- Pressure cylinder of a 5 t hand jack, standing upright inside the oil reservoir.
- Datum: its foot face, on the floor of a 62 mm socket 22 mm deep. Oil enters and leaves through the socket's wall, 7 mm up.
- A gland presses on its top end, 196.5 mm up, and centres it in a 58 mm bore 7 mm deep.
- The ram goes in from below. Its cup seal, for a 50 mm bore, travels between 34 and 165 mm up; the room above must breathe into the reservoir.
- Pressure: 250 bar at rated load, 335 at most. At full lift the ram also presses sideways with about 51 kN, 139 mm up.
- With the release valve wide open, 5 t may sink at 150 mm/s at most.
- The oil space round it needs an outside diameter of no more than 64 mm.
- 1,500 a year.

Since the gland clamps it, the cylinder needs no weld that could distort the bore. It is S355 tube, cold-drawn, turned outside and honed right through to 50 mm. A 53 mm lead-in at the foot lets the cup seal enter.

The outside is 63.5 mm. The weakest pressed section is the O-ring groove at 58.1 mm, which leaves 4.05 mm of wall: 335 bar gives 225 MPa there. The groove is 4.55 mm wide, for an O-ring and a backup ring that keeps it out of the gap.

Below the groove the foot is turned to 59 mm, so oil can run round it. One 1.2 mm hole, 2.5 mm up, leads from there into the bore and throttles the descent: about 176 cm³/s at 250 bar, or 90 mm/s on this bore. A 3 mm vent 182.5 mm up lies above the seal's travel. The seal crosses neither hole.

The part in CadQuery (millimetres):

```python
"""Cylinder."""

import cadquery as cq

FLOOR_Z = 36
BORE, CYLINDER_D, CYLINDER_FOOT, CYLINDER_HEAD, VENT_D = 50, 63.5, 62, 58, 3
THROTTLE_D = 1.2  # all oil leaves the cylinder by this hole, so 5 t sinks at 90 mm/s at most
BACKUP_T = 1.4  # a PTFE ring lies behind the O-ring, and keeps it out of the gap
GLAND_TOP = 274.5
GLAND_L = 49
GLAND_SKIRT = 7
GLAND_Z = GLAND_TOP - GLAND_L
CYLINDER_L = GLAND_Z + GLAND_SKIRT - FLOOR_Z

CYLINDER_HOLES = [
    (CYLINDER_FOOT - 3, 2.5, THROTTLE_D, 5), (CYLINDER_D, CYLINDER_L - 14, VENT_D, 9)]  # the seal passes neither; the upper one vents the room above it


def end(d, z, chamfer, way=1):
    """The two corners of a chamfered end at z; way is 1 at a piece's top and -1 at its foot."""
    return [(d, z - way * chamfer), (d - 2 * chamfer, z)][::way]


CYLINDER = [(CYLINDER_FOOT - 3, 0), (CYLINDER_FOOT - 3, 11), (CYLINDER_FOOT - 0.06, 12), (CYLINDER_FOOT - 0.06, 24), (CYLINDER_D, 25),  # oil runs round its foot
            (CYLINDER_D, CYLINDER_L - GLAND_SKIRT - 2), (CYLINDER_HEAD - 0.06, CYLINDER_L - GLAND_SKIRT - 1), *end(CYLINDER_HEAD - 0.06, CYLINDER_L, 0.8)]
CYLINDER_GROOVE = (CYLINDER_FOOT - 3.9, 13.5, 3.15 + BACKUP_T)
CYLINDER_BORE = [(BORE + 3, 0), (BORE, 4), (BORE, CYLINDER_L)]  # the ram goes in from below, the cup's lips trailing

# A tube honed right through, which the gland clamps in the block's socket
cylinder = (
    cq.Workplane("XZ")
    .polyline([(d / 2, z) for d, z in CYLINDER + CYLINDER_BORE[::-1]])
    .close()
    .revolve(360, (0, 0, 0), (0, 1, 0))
)

groove_d, groove_z, groove_width = CYLINDER_GROOVE
cylinder = cylinder.cut(
    cq.Workplane("XY", origin=(0, 0, groove_z))
    .circle(CYLINDER_D)
    .circle(groove_d / 2)
    .extrude(groove_width)
)

for outside, z, d, depth in CYLINDER_HOLES:
    cylinder = cylinder.cut(
        cq.Workplane("YZ", origin=(-outside / 2 - 1, 0, z)).circle(d / 2).extrude(depth + 1)
    )

result = cylinder
```
